This plate joins the upper body of a life-size museum figure to its waist bearing. Positions are from the waist axis.
- On top, centred: an upright steel tube, 40 mm square, 2 mm wall.
- Below: a hub with a 78 mm face, a 35.8 mm boss 3 mm high, a 30 mm cable bore, and eight M5 screws on a 65 mm circle from 22.5°.
- On top, shafts down, at 76.5 mm radius: motor at -16.9°, encoder at 163.1°. Each has a 20 mm boss and four M3 threads on a 28 mm circle, at 45° to the radius.
- Each unit's cover: two 3.9 mm screws, 24 mm either side along the tangent.
- Motor bracket below: two M4 screws, 36 mm either side, 4 mm inward.
- A 10 mm stop pin at 52.5 mm, 90°.
- A surrounding skirt, bore 184.8 mm, with 3.9 mm screws at 85 mm radius: -140, -115, -90, -65, 45, 90 and 125°.
- Load: 300 N sideways, 288 mm up.
- Two a year.

The push gives 300 × 0.288 = 86 N m at the plate. The tube stands directly over the hub's 78 mm face, so the plate is clamped there and hardly bends. The worst of the eight M5 screws sees about 86 / (8 × 0.0325 / 2) = 660 N, which is modest. That lets the plate be 4 mm thick, still deeper than the 3 mm hub boss.

Mild steel S235 suits it because the tube and the stop pin can be welded on. At two a year, laser cutting needs no tooling. The M3 clearance holes are 3.4 mm, narrower than the plate is thick, so they are drilled.

The disc is 184 mm across and leaves 0.4 mm all round inside the skirt. A 36 mm centre hole locates on the hub's boss and keeps the cable way open. The two 20.2 mm holes centre the motor and encoder by their bosses, which sets the gears' centre distance.

The model, in CadQuery:

```python
"""Turntable."""

import math
import cadquery as cq

SIDES = (1, -1)  # the robot's left, then its right
CLEAR = {2: 2.4, 3: 3.4, 4: 4.5, 5: 5.5, 6: 6.6, 8: 9, 10: 11}
RING_IN_PCD = 65
RING_OUT_PCD = 105
WAIST_M = 1.5
WAIST_TEETH = 85
WAIST_PINION_TEETH = 17
WAIST_CENTRES, WAIST_MOTOR_ANGLE = WAIST_M * (WAIST_TEETH + WAIST_PINION_TEETH) / 2, -4 * 360 / WAIST_TEETH
BRACKET_SCREWS = [(-4, -36), (-4, 36)]
HUB = ([(54.96, 4), (78, 28), (35.8, 3)], [(30, 35)])
PLATE_4 = 4
TURNTABLE_D = 184
SKIRT_SCREW_R, SKIRT_SCREW_ANGLES = 85, (-140, -115, -90, -65, 45, 90, 125)
MOTOR_PCD = 28
CAN_SCREW_R = 24
STOP_PIN_HOLE = 10.2


def polar(r, angle):
    return r * math.cos(math.radians(angle)), r * math.sin(math.radians(angle))


def circle_of(pcd, count, start=0):
    return [polar(pcd / 2, start + k * 360 / count) for k in range(count)]


HUB_SCREWS = circle_of(RING_IN_PCD, 8, 22.5)
WAIST_STOP = (0, RING_OUT_PCD / 2)
WAIST_UNITS = [
    cq.Location((0, 0, 0), (0, 0, 1), WAIST_MOTOR_ANGLE) * cq.Location((s * WAIST_CENTRES, 0, 0)) for s in SIDES
]  # motor, encoder


def flat_points(place, points):
    return [(place * cq.Location((x, y, 0))).toTuple()[0][:2] for x, y in points]


TURNTABLE_HOLES = {  # diameter: places
    CLEAR[5]: HUB_SCREWS,
    CLEAR[4]: [polar(SKIRT_SCREW_R, a) for a in SKIRT_SCREW_ANGLES]
    + [p for unit in WAIST_UNITS for p in flat_points(unit, [(0, CAN_SCREW_R), (0, -CAN_SCREW_R)])]
    + flat_points(WAIST_UNITS[0], BRACKET_SCREWS),
    CLEAR[3]: [p for unit in WAIST_UNITS for p in flat_points(unit, circle_of(MOTOR_PCD, 4, 45))],
    20.2: [p for unit in WAIST_UNITS for p in flat_points(unit, [(0, 0)])],
    HUB[0][-1][0] + 0.2: [(0, 0)],
    STOP_PIN_HOLE: [WAIST_STOP],
}


def make_turntable():
    plate = cq.Workplane("XY").circle(TURNTABLE_D / 2).extrude(PLATE_4)
    for d, points in TURNTABLE_HOLES.items():
        plate = plate.cut(cq.Workplane("XY").pushPoints(points).circle(d / 2).extrude(PLATE_4))
    return plate


result = make_turntable()
```
